Toddlers will match this four-sided block to a four-sided peg on a toy trailer. Dimensions are from the peg's axis.

- The peg is 16.2 mm square with 1.2 mm corners and 38 mm tall. Three blocks stack on it, and its flats lie along and across the deck.
- The deck reaches 20 mm to each side.
- Other blocks begin 23 mm ahead and 26 mm behind.
- Three wrong pegs must stop it: a 17.7 mm round one, a pentagon at least 17.6 mm wide in every direction, and a triangle whose smallest enclosing square is 17.46 mm.
- It may not enter a 31.7 mm cylinder.
- Expect chewing, dropping and damp cloths.
- Yearly quantity: 60,000.

The triangular peg decides the hole. It passes any square of 17.46 mm, so the hole is 17 mm, which also stops the other two wrong pegs. The right peg still has 0.4 mm a side before paint.

The hole's corners have a 1.5 mm radius, which a 3 mm cutter can rout, and the peg's 1.2 mm corners clear them.

Outside, the block is 40 mm square, flush with the deck's sides and 3 mm from the nearest neighbour. It is far too big for the cylinder, and the walls are 11.5 mm thick. Its outer corners are rounded to 2.5 mm.

At 12 mm thick, three blocks make 36 mm and leave the peg's tip showing. The material is beech board, routed, drum-sanded and finished with water-based paint. A 1.5 mm radius on the edges of both faces removes sharp corners and leads the hole over the peg.

The part in CadQuery (millimetres):

```python
"""Square."""

import cadquery as cq

BLOCK_T, BLOCK_EDGE_R, HOLE_CORNER_R = 12, 1.5, 1.5
block, corner_r, hole = 20, 2.5, 8.5  # block and hole are measured from the centre to a flat


def outline(size, corner_r):
    return (
        cq.Workplane("XY")
        .rect(2 * size, 2 * size)
        .extrude(BLOCK_T)
        .edges("|Z")
        .fillet(corner_r)
    )


square = (
    outline(block, corner_r)
    .cut(outline(hole, HOLE_CORNER_R))
    .faces("|Z")
    .edges()
    .fillet(BLOCK_EDGE_R)
)

result = square
```
